- Job: guide the lower end of a telescopic light stand's second tube inside the outer tube, and stop it from being pulled out. Two identical pieces face each other round the tube.
- Inner tube: 22 mm outside, 0.6 mm wall. A 5 mm cross hole passes through both walls, centred 7 mm above the tube's lower end.
- Outer tube: 23.8 mm bore, painted.
- Stop: a flat shoulder at the outer tube's top, with a 22.3 mm opening for the inner tube.
- Motion: slides 268 mm, dry, at every set-up.
- Loads: about 100 N sideways at full height, and a 100 N pull against the stop, shared by the pair.
- Assembled from the side onto the bare inner tube, before it enters the outer one.
- 200,000 a year.

The gap between the tubes is only 0.9 mm a side, so the shell is 0.7 mm thick, bored 22.1 mm and 23.5 mm outside. That leaves 0.15 mm a side for paint and sliding. I mould it in PP, which slides dry on the painted bore.

It covers a little under half the tube, so it goes on from the side, and two shells leave a 4 mm gap between their edges. A 4.8 mm peg enters the tube's 5 mm hole and reaches 1.5 mm in from the shell's bore. Once inside the outer tube the shell can't move out far enough to free the peg, so it needs no glue.

A length of 40 mm spreads the side force. The upper end strikes the shoulder over a ring 0.6 mm wide. At 100 N the tube's 0.6 mm wall presses on the two 4.8 mm pegs with 17 MPa, about half of PP's yield.

CAD program (CadQuery, mm):

```python
"""Large guide shell."""

import math

import cadquery as cq

TUBE_D = (25.4, 22, 19, 16)
SHELL_LEN, SHELL_T, SHELL_EDGE, PEG_D, PEG_Z = 40, 0.7, 2, 5, 7


def make_guide_shell(i):  # its peg lies in the tube's hole, and the next larger tube keeps it there
    bore = TUBE_D[i] / 2 + 0.05
    outer = bore + SHELL_T
    y_bore = math.sqrt(bore**2 - SHELL_EDGE**2)
    y_outer = math.sqrt(outer**2 - SHELL_EDGE**2)
    shell = (
        cq.Workplane("XY")
        .moveTo(SHELL_EDGE, -y_outer)
        .threePointArc((outer, 0), (SHELL_EDGE, y_outer))
        .lineTo(SHELL_EDGE, y_bore)
        .threePointArc((bore, 0), (SHELL_EDGE, -y_bore))
        .close()
        .extrude(SHELL_LEN)
    )
    peg = (
        cq.Workplane("YZ", origin=(bore - 1.5, 0, PEG_Z))
        .circle(PEG_D / 2 - 0.1)
        .extrude(1.6)
    )
    return shell.union(peg)


result = make_guide_shell(1)
```
